Pushing this frame down 2.7 mm opens the contacts of a chip socket; springs return it. We need 100,000 a year, from tools without side slides. Positions are from the socket's centre and the board's face, frame up.

- Base: it slides over a body 21.2 x 16.56 mm and stops on a plate at z 5.4. Channels reach y ±4.85 outside x ±10.6. Ledges for holding it down have undersides at z 4, end at x ±12.35 and are 3.4 mm wide at y ±7.6.
- Contacts: 14 levers a side, within x ±8.5. Round tips span y 10.3–10.9, top z 11.8. Push them 1.3 mm outward, mostly within the first 1.9 mm. Arms inboard of them reach z 8.8.
- Springs: bore 1.94 mm, tops z 8.1, at x and y ±11.5.
- Loader: 23 N; four pins, 2 mm diameter, 2.5 mm long, on a 23 mm square.
- Air at 150 °C.

The frame has to snap on once and then slide for life, in hot air. Unfilled PEI, injection moulded, bears both the heat and the snap. Each leg is 1.0 mm thick and 4.1 mm long to its hook, and bends 0.3 mm to pass its ledge, which is just under 3% strain.

Hooks would normally need slides. Slots through the top let straight pins form them instead. The walls beside these slots are about 1 mm at the skirt and thinner at the rim, so filling needs watching.

Each long bar is hollowed from below, which clears the contact arms and leaves a cam rib. The cam rises at 30° to move the levers early, then turns to 15° off upright.

Bridges 9.5 mm wide reach into the base's channels as guides. Tapered 2.6 mm holes take the loader's pins, and 1.7 mm spigots centre the springs.

The part in CadQuery (millimetres):

```python
"""Frame."""

from math import radians, tan
import cadquery as cq

SIZE = 27
CORNER_R = 1.2
DRAFT = 0.5
EDGE = SIZE / 2
BAY_X = 8.9
LEG_X, LEG_Y, LEG_W = 12.5, 7.6, 3.1
BRIDGE_Y = 4.75
OPEN_Y = 8.45
OPEN_X = 10.7
CATCH_Z = 4
HOOK = 0.45
TOP_Z, SKIRT_Z, WINDOW_Z, BRIDGE_Z, LEG_Z, TOP_R = 16, 8.1, 14.7, 4.3, 3.3, 0.5
NOTCH_TOP, NOTCH_Y, NOTCH_Z = 4.7, 3.2, 10.1
GROOVE_TOP, GROOVE_Y, GROOVE_Z = 1.7, 1.2, 9
MOUTH_X, MOUTH_Y, FUNNEL = 10.95, 8.55, 10
HOLE_PITCH, HOLE_D = 23, 2.6
HOOK_SLOT_L, HOOK_SLOT_W = 0.95, 3.3
HOLE_DEPTH, HOLE_TAPER, HOOK_W, HOOK_LAND = 6.5, 5, 2.7, 0.15
BROW_Z = 12
BROW_Y, CAM_BACK, CAM_Y, CAM_Z = 9.3, 10.15, 10.3, 11.8
CAM_KNEE_Y, CAM_KNEE_Z, CAM_TOP_Y, CAM_R = 11.35, 12.4, 11.95, 1.5  # it ends as steep as an open lever
PANEL_Y, PANEL_W, PANEL_DEPTH = 10.7, 1.5, 0.2
PANELS = [(0, -PANEL_Y, 14), (-7, PANEL_Y, 3.5)]  # x, y, length
DIMPLES = [(0, PANEL_Y, 2.6), (9, PANEL_Y, 1.5), (-9, -PANEL_Y, 1.5)]  # x, y, diameter
BRIDGE_DIMPLE_D = 1.2
SPIGOT_D = 1.7
SPIGOT_L = 1.5
BRIDGES = [(-(OPEN_X + EDGE) / 2, 0), ((OPEN_X + EDGE) / 2, 0)]


def level(z):
    return cq.Workplane("XY", origin=(0, 0, z))


def level_down(z):
    """A level that faces, and extrudes, downward."""
    return cq.Workplane(cq.Plane(origin=(0, 0, z), xDir=(1, 0, 0), normal=(0, 0, -1)))


def lean(height, angle=DRAFT):
    return height * tan(radians(angle))


# Block
block = cq.Sketch().rect(SIZE, SIZE).vertices().fillet(CORNER_R)
frame = level(SKIRT_Z).placeSketch(block).extrude(TOP_Z - SKIRT_Z, taper=DRAFT)

# Stepped notch for tweezers; its rim and the top's are rounded
notch = (
    cq.Sketch()
    .polygon([(-NOTCH_Y, NOTCH_Z), (NOTCH_Y, NOTCH_Z), (NOTCH_TOP, TOP_Z), (-NOTCH_TOP, TOP_Z), (-NOTCH_Y, NOTCH_Z)])
    .vertices("<Y")
    .fillet(TOP_R)
)
frame = frame.cut(cq.Workplane("YZ").placeSketch(notch).extrude(EDGE, both=True))
frame = (
    frame.edges()
    .filter(lambda edge: edge.Center().z > (NOTCH_Z + TOP_Z) / 2 - TOP_R)
    .fillet(TOP_R)
)
groove = (
    cq.Workplane("YZ")
    .polyline([(-GROOVE_Y, GROOVE_Z), (GROOVE_Y, GROOVE_Z), (GROOVE_TOP, NOTCH_Z), (-GROOVE_TOP, NOTCH_Z)])
    .close()
    .extrude(EDGE, both=True)
)
frame = frame.cut(groove)

# Opening for the chip, with a funnelled mouth
mouth = level_down(TOP_Z).rect(2 * MOUTH_X, 2 * MOUTH_Y).extrude(TOP_Z - BROW_Z, taper=FUNNEL)
opening = (
    level_down(TOP_Z)
    .rect(2 * (OPEN_X + lean(TOP_Z - SKIRT_Z)), 2 * OPEN_Y)
    .extrude(TOP_Z - SKIRT_Z, taper=DRAFT)
)
frame = frame.cut(mouth).cut(opening)

# Windows, which hollow each bar out to an inner wall and a cam rib.
# The cam moves the levers most of their way within the frame's first 1.9 mm
windows = level(SKIRT_Z).rect(2 * BAY_X, 2 * SIZE).extrude(WINDOW_Z - SKIRT_Z, taper=DRAFT)
cam = (
    cq.Sketch()
    .polygon([
        (CAM_Y, CAM_Z),
        (CAM_KNEE_Y, CAM_KNEE_Z),
        (CAM_TOP_Y, WINDOW_Z),
        (CAM_BACK - lean(WINDOW_Z - CAM_Z), WINDOW_Z),
        (CAM_BACK, CAM_Z),
        (CAM_Y, CAM_Z),
    ])
    .vertices(">>X[-2]")
    .fillet(CAM_R)
)
cams = cq.Workplane("YZ").placeSketch(cam).extrude(EDGE, both=True).mirror("XZ", union=True)
brow_top = BROW_Y + lean(WINDOW_Z - BROW_Z)
brow = (
    cq.Workplane("YZ")
    .polyline([(-BROW_Y, BROW_Z), (BROW_Y, BROW_Z), (brow_top, WINDOW_Z), (-brow_top, WINDOW_Z)])
    .close()
    .extrude(EDGE, both=True)
)
frame = frame.cut(windows.cut(brow).cut(cams))

# The bridges reach down into the base's channels and guide the frame
bridges = (
    level_down(SKIRT_Z)
    .pushPoints(BRIDGES)
    .rect(EDGE - OPEN_X, 2 * BRIDGE_Y)
    .extrude(SKIRT_Z - BRIDGE_Z, taper=DRAFT)
)
frame = frame.union(bridges)

# Legs, their hooks, and the slots through which the mould forms these
legs = (
    level_down(SKIRT_Z)
    .rarray(LEG_X + EDGE, 2 * LEG_Y, 2, 2)
    .rect(EDGE - LEG_X, LEG_W)
    .extrude(SKIRT_Z - LEG_Z, taper=DRAFT)
)
hooks = (
    cq.Workplane("XZ", origin=(0, LEG_Y, 0))
    .polyline([
        (LEG_X, LEG_Z),
        (LEG_X + HOOK, LEG_Z),
        (LEG_X, SKIRT_Z),
        (LEG_X - lean(SKIRT_Z - CATCH_Z), CATCH_Z),
        (LEG_X - HOOK, CATCH_Z),
        (LEG_X - HOOK, CATCH_Z - HOOK_LAND),
    ])
    .close()
    .extrude(HOOK_W / 2, both=True)
    .mirror("YZ", union=True)
    .mirror("XZ", union=True)
)
hook_slots = (
    level_down(TOP_Z)
    .rarray(2 * (LEG_X + lean(TOP_Z - SKIRT_Z) - HOOK_SLOT_L / 2), 2 * LEG_Y, 2, 2)
    .rect(HOOK_SLOT_L, HOOK_SLOT_W)
    .extrude(TOP_Z - SKIRT_Z, taper=DRAFT)
)
frame = frame.union(legs).union(hooks).cut(hook_slots)

# Tapered holes for a loader's pins above, spigots for the springs below
holes = (
    level_down(TOP_Z)
    .rarray(HOLE_PITCH, HOLE_PITCH, 2, 2)
    .circle(HOLE_D / 2)
    .extrude(HOLE_DEPTH, taper=HOLE_TAPER)
)
spigots = (
    level_down(SKIRT_Z)
    .rarray(HOLE_PITCH, HOLE_PITCH, 2, 2)
    .circle(SPIGOT_D / 2)
    .extrude(SPIGOT_L, taper=FUNNEL)
)
frame = frame.cut(holes).union(spigots)

# Sunk panels and dimples
for x, y, length in PANELS:
    frame = frame.cut(level(TOP_Z).center(x, y).rect(length, PANEL_W).extrude(-PANEL_DEPTH))
for x, y, d in DIMPLES:
    frame = frame.cut(level(TOP_Z).center(x, y).circle(d / 2).extrude(-PANEL_DEPTH))
frame = frame.cut(level(GROOVE_Z).pushPoints(BRIDGES).circle(BRIDGE_DIMPLE_D / 2).extrude(-PANEL_DEPTH))

result = frame
```
